Judges must see a colour signal on top of a small robot from across a gym, and this plate is what they look at. It should read as a bat. Datum: x forward from the axle line, y from the centre line.

Below it lies a strip of eight LEDs in a row across the robot at x 18.5, 6.5 mm apart, with their faces 0.8 mm under the plate. The plate carries the 3 g strip on two M3 screws at (12, ±16). It stands on two M3 tapped posts at (15, ±37), screwed from above. Children's fingers reach for a slider that comes back to x 52.4 at about the same height, so stay behind x 42; the rear limit is x −5, the sides ±50. We build 150 robots a year, one plate each.

The plate has to glow, not show eight dots, so it is opal cast acrylic. With the LEDs only 0.8 mm below, the sheet itself must do the spreading; 3 mm also has depth for countersunk screws. But the sheet can't spread enough: even light wants a gap of about the LEDs' pitch, and 0.8 mm is an eighth of that, so at that gap eight soft spots still show. Before robots are built, the strip's designer must therefore hang it 5.7 mm lower, on M3x16 screws, which puts the LEDs 6.5 mm under the plate. Each screw then needs three M3 nuts: one tight under the plate, and one above and one below the strip to hold it there. With their heads 0.65 mm proud, the screws reach 16 − 0.65 − 3 = 12.35 mm below the plate; gap, LEDs, strip and last nut take 6.5 + 1.6 + 1.6 + 2.4 = 12.1 mm of that. The plate's own holes suit both heights. The robot's model still lacks the lowered strip, its screws and its nuts.

It is laser-cut, which makes the bat outline free: wings to y ±45, a head in front and a notched tail, 90 by 34.8 mm in all. The front ends at x 34.8 and leaves about 17.6 mm behind the drawn slider for fingers. It ends in the bat's two ear tips at y ±11.4, which point at those fingers. Left plain they would be sharp 65° corners, so both are rounded to a 2 mm radius, which shortens them by 1.7 mm.

Four 3.4 mm holes take the posts and the strip's screws. Their countersinks are 5 mm wide and 0.8 mm deep, which leaves 2.2 mm of acrylic at full bore under each head. The row of LEDs spans 45.5 mm, so the light is strongest in the middle and fades towards the wing tips.

The model, in FreeCAD:

```python
"""Light plate."""

import FreeCAD as App
import Part
from FreeCAD import Vector

M3_HOLE = 3.4
SHALLOW_SINK = 5
SHEET = 3
LIGHT_PLATE = [(5.5, 0), (5, 1), (0, 3), (6, 8.5), (6, 13.5), (0, 23.5), (0, 34.5), (10, 45), (20.5, 45), (31, 34.5),
               (31, 21), (28, 16.5), (36.5, 11.5), (28.5, 6), (31.5, 2), (31.5, 0)]
EAR_RADIUS = 2  # the ears' tips point at fingers that reach for the slider
LIGHT_POST, STRIP_SCREW = (15, 37), (12, 16)


def both(*points):
    """Each point of the left side, and its twin on the right."""
    return [(x, side * y) for x, y in points for side in (1, -1)]


def whole(half):
    """A closed outline from its left half, which starts and ends on the centre line."""
    return half + [(x, -y) for x, y in reversed(half[1:-1])]


LIGHT_SINKS = both(LIGHT_POST, STRIP_SCREW)

outline = [Vector(x, y, 0) for x, y in whole(LIGHT_PLATE)]
plate = Part.Face(Part.makePolygon(outline + outline[:1])).extrude(Vector(0, 0, SHEET)).removeSplitter()

tip = max(x for x, y in LIGHT_PLATE)
plate = plate.makeFillet(EAR_RADIUS, [e for e in plate.Edges if e.CenterOfMass.x > tip - 0.01])

sink_depth = (SHALLOW_SINK - M3_HOLE) / 2  # 90 degree countersink
for x, y in LIGHT_SINKS:
    plate = plate.cut(Part.makeCylinder(M3_HOLE / 2, SHEET, Vector(x, y, 0)))
    plate = plate.cut(Part.makeCone(M3_HOLE / 2, SHALLOW_SINK / 2, sink_depth, Vector(x, y, SHEET - sink_depth)))

result = plate.removeSplitter()
Part.show(result)
```
